A portable gauge stands on a wet polishing pad, and this piece keeps its steel foot off the pad; it also holds the bead of a rubber diaphragm in its seat. Measured from the middle of the gauge's contact face, in the pad's plane, the foot's underside lies at z 3 and covers x -20 to 20 by 60 mm and x 20 to 92 by 90 mm, the first part with corners of 3 mm radius and the second of 6 mm, with M3 threads at (-14,±24), (8,±24), (48,±24) and (82,±35); the bead, 1.4 wide and 1.6 high in a seat 1.2 deep, runs round x -18.6 to 53 by 40.2 mm, and the diaphragm's moving roll needs 47 x 29.8 mm free, with 7.9 mm corners, about x 6.5. It carries 34 N in water and slurry, and we need 20 a year.

The piece must be flat, wet-proof and kinder to a pad than steel edges, so I mill it from phenolic laminate sheet. The foot's height fixes the thickness at 3 mm. The outline follows the foot 0.5 mm inside its edge, 111 x 89 mm over all, so the steel overhangs and no laminate edge sticks out to catch, save in the two inside corners near (20,±30). There the cutter's radius leaves laminate up to 0.9 mm outside the steel, but it lies back in the corner, where little can catch on it.

The window is 47.4 x 30.2 mm, which leaves 0.2 mm round the diaphragm's roll. At the left end that leaves a strip only 2.3 mm wide. It still covers the bead's full 1.4 mm, but it is the weakest place, since the squeezed bead pushes it down between the screws at y ±24. Hardly any more width is free there, between the roll and the foot's edge.

Eight countersinks of 6.9 mm, cut from below, sink the M3 heads about 0.1 mm under the face, so no screw touches the pad. The inside corners of the outline have a 3.5 mm radius for the cutter.

The part in CadQuery (millimetres):

```python
"""Sole."""

import cadquery as cq

CLEARANCE = {2: 2.4, 3: 3.4, 4: 4.5, 8: 9}
CORNER = 3.5  # inside corners of the outline
SOLE_T, SOLE_INSET = 3, 0.5
SOLE_SCREWS = [(x, side * y) for x, y in ((-14, 24), (8, 24), (48, 24), (82, 35)) for side in (-1, 1)]
COUNTERSINK_D = 6.9  # ISO 10642 M3, 0.1 below the face
HOUSING_W = 40
HOUSING_D = 60
HOUSING_R = 3
PRISM_ENDS = (-11, 24)
PRISM_L, PRISM_X = PRISM_ENDS[1] - PRISM_ENDS[0], sum(PRISM_ENDS) / 2
PRISM_W = 10
BOND = 0.1
NEST = (PRISM_L + 2 * BOND, PRISM_W + 2 * BOND, 1.25)  # length, width, corner
ISLAND = (NEST[0] + 2, 20, 3)
MEMBRANE_T = 0.5
RIM_W = 1.2
ROLL_R = 1.5
ROLL_GAP = 0.2
ROLL_OUT = RIM_W + ROLL_GAP + MEMBRANE_T / 2 + ROLL_R  # from the island's edge to the roll's middle
BASE_X = HOUSING_W / 2
BASE_W = 72
BASE_D = 90
BASE_R = 6


def rounded(outline, height):
    """A plate from corners given as (x, y, radius)."""
    plate = cq.Workplane("XY").polyline([(x, y) for x, y, r in outline]).close().extrude(height)
    for x, y, r in outline:
        if r:
            plate = plate.edges(cq.selectors.NearestToPointSelector((x, y, height / 2))).fillet(r)
    return plate


def grown(plan, by):
    """Length, width and corner of a rounded rectangle that lies so far outside another."""
    return plan[0] + 2 * by, plan[1] + 2 * by, plan[2] + by


SOLE_OUTLINE = [(x, -y, r) for x, y, r in ((SOLE_INSET - BASE_X, HOUSING_D / 2 - SOLE_INSET, HOUSING_R - SOLE_INSET), (BASE_X + SOLE_INSET, HOUSING_D / 2 - SOLE_INSET, CORNER),
                                           (BASE_X + SOLE_INSET, BASE_D / 2 - SOLE_INSET, BASE_R - SOLE_INSET), (BASE_X + BASE_W - SOLE_INSET, BASE_D / 2 - SOLE_INSET, BASE_R - SOLE_INSET))]
SOLE_OUTLINE += [(x, -y, r) for x, y, r in SOLE_OUTLINE[::-1]]
SOLE_WINDOW = grown(ISLAND, ROLL_OUT + ROLL_R + MEMBRANE_T / 2 + ROLL_GAP)

window = (
    cq.Workplane("XY", origin=(PRISM_X, 0, 0))
    .rect(SOLE_WINDOW[0], SOLE_WINDOW[1])
    .extrude(SOLE_T)
    .edges("|Z")
    .fillet(SOLE_WINDOW[2])
)

sole = (
    rounded(SOLE_OUTLINE, SOLE_T)
    .cut(window)
    .faces("<Z")
    .workplane(origin=(0, 0, 0))
    .pushPoints(SOLE_SCREWS)
    .cskHole(CLEARANCE[3], COUNTERSINK_D, 90)
)

result = sole
```
